- In a hand dispenser this part rises with the piston and ends the stroke at the set dose: 0 to 30 mL in 60 clicks of 5°. The scale marks zero and the doses in use, 5 to 30 mL. The bore is 22 mm, so a click is 1.315 mm.
- Heights from its foot, pump pressed down.
- Dose ring: bore 42 mm. Its stop has six steps, 5° wide and 1.315 mm apart, from 18.1 mm off the axis outwards; the highest is at 112 mm. Turning it clockwise, seen from above, raises the dose. At zero the pump must be locked.
- Housing: two opposite grooves, 6.2 mm wide, 47.7 mm across their floors; 42.8 mm clear between the ribs. Ledges 1 mm below the foot carry this part while the pusher is off.
- Inside: glass, 27 mm across, flared to 28.6 mm.
- Pusher: M34 x 2 socket from 120 to 131 mm, round a 26.6 mm hub.
- A 50 N pull must not turn the ring. From 20 to 40 °C the part may add 0.03 mL to a 30 mL dose.
- 10,000 a year.

Heat decides the material. At 30 mL the working tread lies 98 mm below the pusher's seat. In PP that length would grow 98 x 0.00012 x 20 = 0.24 mm, or 0.09 mL. Glass-filled PPS grows about a sixth as much.

- **Staircase:** 66 treads of 5°, each 1.315 mm lower: 60 for the clicks and six for the stop's width. They are square to the axis, so a pull has no slope to turn the ring by. They also face the mould's pull.
- **Contact:** the stop overlaps each tread by at least 1.4 mm, over half its width, 0.8 mm. At zero and at every marked dose six contacts give at least 7 mm², so 50 N makes about 7 N/mm² at most. From 1 to 3 mL, which the scale does not mark, the lowered top treads leave only one to five contacts at first. At 1 mL that is 1.2 mm² and about 42 N/mm², which can dent the ring's PP stop, by up to 0.03 mm before the other treads bear.
- **Zero:** the top treads lie 0.03 mm lower, so the stop slides over them. Ramps 0.5 mm long lead it on.
- **Lugs:** 5.9 mm wide, for 0.3 mm of play; a slot from below keeps their walls to about 2 mm.
- **Bore:** 30.2 mm at its narrowest below the neck, 0.8 mm clear of the flare all round.

The model, in build123d:

```python
"""Step sleeve. Rises with the piston; each tread of its staircase is one step of the dose"""

from math import pi, radians, tan
from build123d import *

DRAFT = 0.5
TAPER = tan(radians(DRAFT))
UP = (Align.CENTER, Align.CENTER, Align.MIN)
BORE = 22
DOSE_MAX = 30
DOSE_STEP = 0.5
CLICK = 5  # degrees of the ring for one step
CLICKS = round(DOSE_MAX / DOSE_STEP)
RISE = 1000 * DOSE_STEP / (pi / 4 * BORE**2)
BASE_H = 49
HOUSING_SEEN = 165
HOUSING_BORE_R = 25
GUIDE_W = 6.2
GUIDE_FLOOR = 23.85
LEDGE_Z = 60
RING_H = 14.5
STOP_Z = 8
STOP_STEPS = 6
ZERO_PLAY = 0.03
ZERO_RAMP = 0.35
PUSHER_GAP = 1.5
NECK_D = 34
NECK_H = 11
NECK_BORE_R = 13.5
SLEEVE_BORE_R = 15.1
STAIR_R = 19.6
RING_Z = BASE_H + HOUSING_SEEN
PUSHER_Z = RING_Z + RING_H + PUSHER_GAP
SLEEVE_Z = BASE_H + LEDGE_Z + 1  # the piston lands before the sleeve does


def revolved(points, start=0, arc=360):
    """An outline of (r, z) turned about Z through arc degrees from start."""
    with BuildPart() as body:
        with BuildSketch(Plane.XZ.rotated((0, 0, start))):
            Polygon(*points, align=None)
        revolve(axis=Axis.Z, revolution_arc=arc)
    return body.part


def sector(r0, r1, z0, z1, start=0, arc=360):
    return revolved([(r0, z0), (r1, z0), (r1, z1), (r0, z1)], start, arc)


stair, neck = RING_Z + STOP_Z - SLEEVE_Z, PUSHER_Z - SLEEVE_Z
shoulder, top, last = stair + 2, neck + NECK_H, CLICKS + STOP_STEPS
with BuildPart() as sleeve:
    add([sector(0, STAIR_R + 3, 0, stair - k * RISE - ZERO_PLAY * (k <= STOP_STEPS), -(k + 1) * CLICK, CLICK) for k in range(last)])
    add(sector(0, STAIR_R + 3, 0, stair - last * RISE, 0, 360 - last * CLICK))
    for k in range(STOP_STEPS):  # ramps lead the ring's stop onto the treads that lock the plunger at zero
        tread = stair - k * RISE - ZERO_PLAY
        with BuildSketch(Plane.YZ.rotated((0, 0, -(k + 1) * CLICK)).offset(NECK_BORE_R)):
            Polygon((0, tread), (-0.5, tread - ZERO_RAMP), (-0.5, tread - 2), (0, tread - 2), align=None)
        extrude(amount=STAIR_R + 2 - NECK_BORE_R)
    with BuildSketch(Plane.YZ.offset(NECK_BORE_R)):  # draft on the tall riser
        Polygon((-0.5, 0), (stair * TAPER, 0), (0, stair - ZERO_PLAY), (-0.5, stair - ZERO_PLAY), align=None)
    extrude(amount=STAIR_R + 2 - NECK_BORE_R)
    Cone(STAIR_R + stair * TAPER, STAIR_R, stair, align=UP, mode=Mode.INTERSECT)
    add(revolved([(0, 0), (NECK_D / 2 + neck * TAPER, 0), (NECK_D / 2, neck), (NECK_D / 2, top - 0.8), (NECK_D / 2 - 0.8, top), (0, top)]))
    with BuildSketch():  # lugs, cored from below
        Rectangle(2 * GUIDE_FLOOR - 0.3, GUIDE_W - 0.3)
    extrude(amount=8, taper=DRAFT)
    with BuildSketch():
        Rectangle(2 * (HOUSING_BORE_R - 3.3), 2)
    extrude(amount=6, taper=2 * DRAFT, mode=Mode.SUBTRACT)
    add(revolved([(0, 0), (SLEEVE_BORE_R + shoulder * TAPER, 0), (SLEEVE_BORE_R, shoulder), (NECK_BORE_R + 0.15, shoulder + 1),
                  (NECK_BORE_R, top), (0, top)]), mode=Mode.SUBTRACT)

result = sleeve.part
```
